The lid closes a clear five-layer culture flask and carries its neck. Datum: seam z = 0, rear y = 0. The outline is 120.5 mm wide to y = -130, narrowing to 63 mm at y = -181; corner radii 9, 5 and 10 mm. The shelf's weld groove runs 1.3 mm inside it, 1 mm wide, 0.5 mm deep, dipping at the nose round a 14 mm radius cradle centred on the neck's axis, z = 6. The cap has a 27.5 x 3.5 mm right-hand thread, mouth at y = -183.6, a ceiling 18 mm farther out, and a plug 22.25 ±0.07 mm across and 5.4 mm long; it is closed at 1.5 N m. A 9.5 mm pipette, tapered over its last 22 mm, rests on a sill at y = -161, z = -1.6, and must reach the floor's rear, z = -10.1. The layer's rear is 10.1 mm high. Another flask stacks on top, with 1 mm ribs 2.85 mm inside the outline; the stack weighs 23 N. Yearly need: 200,000.

The roof has two jobs that conflict: low at the rear to match the other layers, high at the nose for the neck. I keep it at z = 0 near the rear, raise it at the pipette's own 3.6° from y = -28 to -55, then ramp it to 15.3 mm at y = -90.

Clear medical polystyrene, injection moulded, forms the 2 mm roof, the wall and the neck in one piece. The mould halves form the thread and a side core the bore.

The bore is 22 ±0.07 mm, so the plug always has 0.11 mm of interference or more. Its mouth flares to 23 mm to lead the plug in. The neck's rim meets the cap's ceiling and stops it.

Round the neck's lower half a plate of 13.9 mm radius sits in the cradle with 0.1 mm of play, and the weld tongue follows it. On top, a rim stands at least 1.2 mm above the roof, so it carries the stack while the ribs hang 0.2 mm clear or more.

The part in CadQuery (millimetres):

```python
"""Lid."""

import cadquery as cq
from math import radians, sqrt, tan

WIDTH, LENGTH, HEIGHT = 120.5, 181, 80
SIDE, NOSE = 130, 63  # length of the straight sides, width of the nose
REAR_R, SHOULDER_R, NOSE_R = 9, 5, 10
CORNERS = [(WIDTH / 2, 0), (-WIDTH / 2, 0), (-WIDTH / 2, -SIDE), (-NOSE / 2, -LENGTH), (NOSE / 2, -LENGTH), (WIDTH / 2, -SIDE)]
WALL, DRAFT, COVE = 2, 1, 1
PITCH, SHELVES = 12.1, 4
MARK_Y, MARK_D, MARK_H = -156, 3, 0.2  # the gate's dimple on the roof
FLANGE, FLANGE_H = 0.5, 1.6  # how far it stands out from the wall, and its height
INNER, MID_WALL = FLANGE + WALL, FLANGE + WALL / 2
SEAM = 1.3  # from the outline in to the middle of the groove
GROOVE_H = 0.5
TONGUE_W = 0.7
BEAD_H = 0.45  # the tongue's bead, which the weld melts; drawn unmelted, it reaches so far below the groove's floor
SEAM_LEAN = tan(radians(5))  # the draft of tongue and groove
TONGUE_ROOT = TONGUE_W + 4 * GROOVE_H * SEAM_LEAN
TONGUE = [(-TONGUE_ROOT / 2, BEAD_H + GROOVE_H), (-TONGUE_W / 2, BEAD_H - GROOVE_H), (0, -GROOVE_H),
          (TONGUE_W / 2, BEAD_H - GROOVE_H), (TONGUE_ROOT / 2, BEAD_H + GROOVE_H)]
FOOT_H = 1
LID_Z = FOOT_H + (SHELVES + 1) * PITCH
LID_H = HEIGHT - LID_Z
RAMP_REAR, RAMP_FRONT, RAMP_R = -55, -90, 35
EASE_Y, EASE_H = -28, 1.7  # the low roof rises to the ramp at the slope of a 10 mL pipette, 9.5 across, that lies on the sill
PAD_Y, PAD_W, PAD_L, PAD_R = -146.5, 35, 12.5, 1  # the shallow pad sunk in the roof
RIM_R, WELL_R = 0.3, 0.3  # outer edge and inner root of the stacking rim
FOOT_CLEAR = 0.2  # a stacked flask bears on the rim alone, its ribs so far off the roof
ROOF_H = LID_H - FOOT_H - FOOT_CLEAR - WALL  # underside of the high roof
NECK_Z = 67.5
AXIS_H = NECK_Z - LID_Z
PLATE_W, PLATE_OUT = 39, 0.3  # the plate steps the lid's edge up to the neck's axis
CRADLE_R, CRADLE_PLAY = 14, 0.1  # the seam dips under the neck, where only the bead bears
NECK_D, BORE = 24.8, 22
MOUTH_D, MOUTH_L = 23, 4  # the flared mouth leads the plug in and clears its stiff root
BORE_BEVEL = 20  # the bore's ceiling slopes down to the roof's underside
THREAD_D, THREAD_PITCH, TURNS = 27.5, 3.5, 2.5  # the maker's own right-hand thread
THREAD_L = TURNS * THREAD_PITCH
CAP_H = 20
CAP_Y = -183.6
CAP_WALL = 2
PLUG_H = 5.4
CEILING = CAP_H - CAP_WALL
RIM_Y = CAP_Y - CEILING  # the neck's rim stops the cap


def plan(inset=0, z=0):
    """The flask's outline at height z, drawn in by inset."""
    face = cq.Face.makeFromWires(cq.Wire.makePolygon([cq.Vector(x, y, z) for x, y in CORNERS], close=True))
    for y, radius in ((0, REAR_R), (-SIDE, SHOULDER_R), (-LENGTH, NOSE_R)):
        face = face.fillet2D(radius, [v for v in face.Vertices() if abs(v.Y - y) < 0.1])
    outline = cq.Workplane("XY", origin=(0, 0, z)).add(face.outerWire()).toPending()
    return outline.offset2D(-inset) if inset else outline


def drafted(inset, z0, z1, lean=0):
    """The outline raised from z0 to z1. It is drawn in by inset at height 0, and its sides lean in by lean degrees going up."""
    return plan(inset + z0 * tan(radians(lean)), z0).extrude(z1 - z0, taper=lean)


def round_seam(section, z):
    """A tongue or groove all round the seam at height z."""
    return (
        cq.Workplane("YZ")
        .polyline([(SEAM - LENGTH + y, z + h) for y, h in section])
        .close()
        .sweep(plan(SEAM, z).val(), transition="transformed")
    )


def round_neck(section, z):
    """The same where the seam at height z dips under the neck."""
    above = cq.Workplane("XY", origin=(0, -LENGTH, z + BEAD_H)).box(WIDTH, WIDTH, HEIGHT, centered=(True, True, False))
    return (
        cq.Workplane("YZ")
        .polyline([(SEAM - LENGTH + y, z + AXIS_H - CRADLE_R + h) for y, h in section])
        .close()
        .revolve(360, (0, z + AXIS_H), (1, z + AXIS_H))
        .cut(above)
    )


def under_roof(rise=0):
    """All that lies under the roof, or under a face so far above its underside."""
    points = [(PITCH, -PITCH), (PITCH, 0), (EASE_Y, 0), (RAMP_REAR, EASE_H), (RAMP_FRONT, ROOF_H),
              (RIM_Y, ROOF_H), (RIM_Y, -PITCH)]
    side = cq.Face.makeFromWires(cq.Wire.makePolygon([cq.Vector(0, y, z) for y, z in points], close=True))
    side = side.fillet2D(RAMP_R, [v for v in side.Vertices() if RAMP_FRONT - 1 < v.Y < EASE_Y + 1])
    outline = cq.Workplane("YZ").add(side.outerWire()).toPending()
    if rise:
        outline = outline.offset2D(rise, "intersection")
    return outline.extrude(WIDTH, both=True)


def roof_edges(hollow, up):
    """Where the roof meets the wall in a hollow that lies under it (up = 1) or over it (-1)."""
    roof = hollow.faces().filter(lambda face: up * face.normalAt().z > 0.5)
    walls = hollow.faces().filter(lambda face: up * face.normalAt().z <= 0.5).edges().vals()
    return hollow.newObject([edge for edge in roof.edges().vals() if any(edge.isSame(other) for other in walls)])


def neck_plate():
    """The plate round the lower half of the neck, which lies in the top shelf's cradle."""
    depth = INNER + FLANGE
    radius = CRADLE_R - CRADLE_PLAY
    chord = sqrt(radius**2 - AXIS_H**2)
    top = PLATE_W / 2 - AXIS_H * tan(radians(3 * DRAFT))
    back, front = depth - LENGTH, -LENGTH - PLATE_OUT
    side = (
        cq.Workplane("YZ")
        .polyline([(back, AXIS_H), (front, AXIS_H),
                   (front + CRADLE_R * tan(radians(DRAFT)), AXIS_H - CRADLE_R), (back, AXIS_H - CRADLE_R)])
        .close()
        .extrude(PLATE_W, both=True)
    )
    return (
        cq.Workplane("XZ")
        .workplane(offset=LENGTH - depth)
        .moveTo(-chord, 0)
        .threePointArc((0, AXIS_H - radius), (chord, 0))
        .lineTo(PLATE_W / 2, 0)
        .lineTo(top, AXIS_H)
        .lineTo(-top, AXIS_H)
        .lineTo(-PLATE_W / 2, 0)
        .close()
        .extrude(depth + 1)
        .intersect(side)
    )


def neck_bore():
    """From the rim in through the nose wall: the flared mouth, the land on which the plug seals, then draft."""
    land, end = RIM_Y + PLUG_H, INNER + FLANGE + COVE - LENGTH
    low = ROOF_H + COVE / 4
    high = low + (end - RIM_Y) * tan(radians(BORE_BEVEL))
    bevel = cq.Workplane("YZ").polyline([(end, low), (RIM_Y, high), (end, high)]).close().extrude(BORE, both=True)
    return (
        cq.Workplane("XY", origin=(0, 0, AXIS_H))
        .polyline([(0, RIM_Y), (MOUTH_D / 2, RIM_Y), (BORE / 2, RIM_Y + MOUTH_L), (BORE / 2, land),
                   (BORE / 2 - (end - land) * tan(radians(DRAFT)), end), (0, end)])
        .close()
        .revolve(360, (0, 0), (0, 1))
        .cut(bevel)
    )


flank = (THREAD_D - NECK_D) / 2
room = drafted(INNER, -PITCH, LID_H, DRAFT).intersect(under_roof())
room = roof_edges(room, 1).fillet(COVE)
well = drafted(INNER, 0, LID_H + WALL, -DRAFT / 2).cut(under_roof(WALL))
well = roof_edges(well, -1).fillet(WELL_R)

lid = (
    drafted(FLANGE, 0, LID_H, DRAFT)
    .faces(">Z")
    .edges()
    .fillet(RIM_R)
    .union(drafted(0, 0, FLANGE_H))
    .union(round_seam(TONGUE, -BEAD_H))
    .union(neck_plate())
    .union(round_neck(TONGUE, -BEAD_H))
)

# The room under the roof, and the well over it inside the stacking rim
lid = lid.cut(room).cut(well)
mark = cq.Workplane("XY", origin=(0, MARK_Y, ROOF_H + WALL)).circle(MARK_D / 2).extrude(-MARK_H)
pad = (
    cq.Workplane("XY", origin=(0, PAD_Y, ROOF_H + WALL))
    .rect(PAD_W, PAD_L)
    .extrude(-MARK_H)
    .edges("|Z")
    .fillet(PAD_R)
)
lid = lid.cut(mark).cut(pad)

# Neck and thread
neck = (
    cq.Workplane("XY", origin=(0, 0, AXIS_H))
    .polyline([(0, MID_WALL - LENGTH), (0, RIM_Y), (NECK_D / 2, RIM_Y), (NECK_D / 2, CAP_Y - THREAD_L - flank), (THREAD_D / 2, CAP_Y - THREAD_L),
               (THREAD_D / 2, CAP_Y), (NECK_D / 2, CAP_Y + flank), (NECK_D / 2, MID_WALL - LENGTH)])
    .close()
    .revolve(360, (0, 0), (0, 1))
)
lid = lid.union(neck).cut(neck_bore())

result = lid
```
